- Links a glass syringe's plunger to the moving yoke that drives it, without forcing it sideways.
- Datum: the syringe's axis.
- The yoke has two upright fins, 2 thick and 9 wide, with 16 between them. Each has a 3.4 hole on a line that crosses the axis.
- The plunger ends in a flat button, 7 across, with an M3 thread 7 deep.
- Yoke and syringe may be up to 0.7 out of line in any direction.
- Force along the axis, both ways: a few newtons in use, 280 N if the plunger jams. No play along the axis is allowed.
- Room: 7 below the axis and 6.5 above it.
- Serviced from above; drips of saline.
- 400 a year.

A glass barrel doesn't forgive side load, so the block is rigid along the axis and free across it until it is tightened. The plunger's M3 screw passes through a 4.5 hole, which gives it 0.75 all round. An M3 washer, 7 across, goes under its head: the head alone is 5.5 across, and would not cover the hole with the screw 0.7 aside. With the syringe at home the plunger finds its own place; then the screw clamps the button flat against the block, and no play is left along the axis.

The block is 16 wide to fill the yoke, 8 long and 10 high, so it fits the room above and below. It is sawn from flat 6061 bar and drilled.

One M3 thread runs right through from side to side and takes a screw from each fin. The two threads are then in line by themselves. If the plunger jams, each screw carries 140 N in shear, about 28 MPa.

The model, in FreeCAD:

```python
"""Plunger block. About the plunger's axis. The plunger's screw floats in its wide hole, and is tightened last, with the syringe at home."""

import FreeCAD as App
import Part
from FreeCAD import Vector

PLUNGER_BLOCK, PLUNGER_FLOAT = (16, 8, 10), 0.75
RIGHT = Vector(1, 0, 0)
REAR = Vector(0, 1, 0)

width, length, height = PLUNGER_BLOCK
block = Part.makeBox(width, length, height, Vector(-width / 2, -length / 2, -height / 2))
block = block.cut(Part.makeCylinder((3 + 2 * PLUNGER_FLOAT) / 2, length, Vector(0, -length / 2, 0), REAR))
block = block.cut(Part.makeCylinder(3 / 2, width, Vector(-width / 2, 0, 0), RIGHT))

result = block
Part.show(result)
```
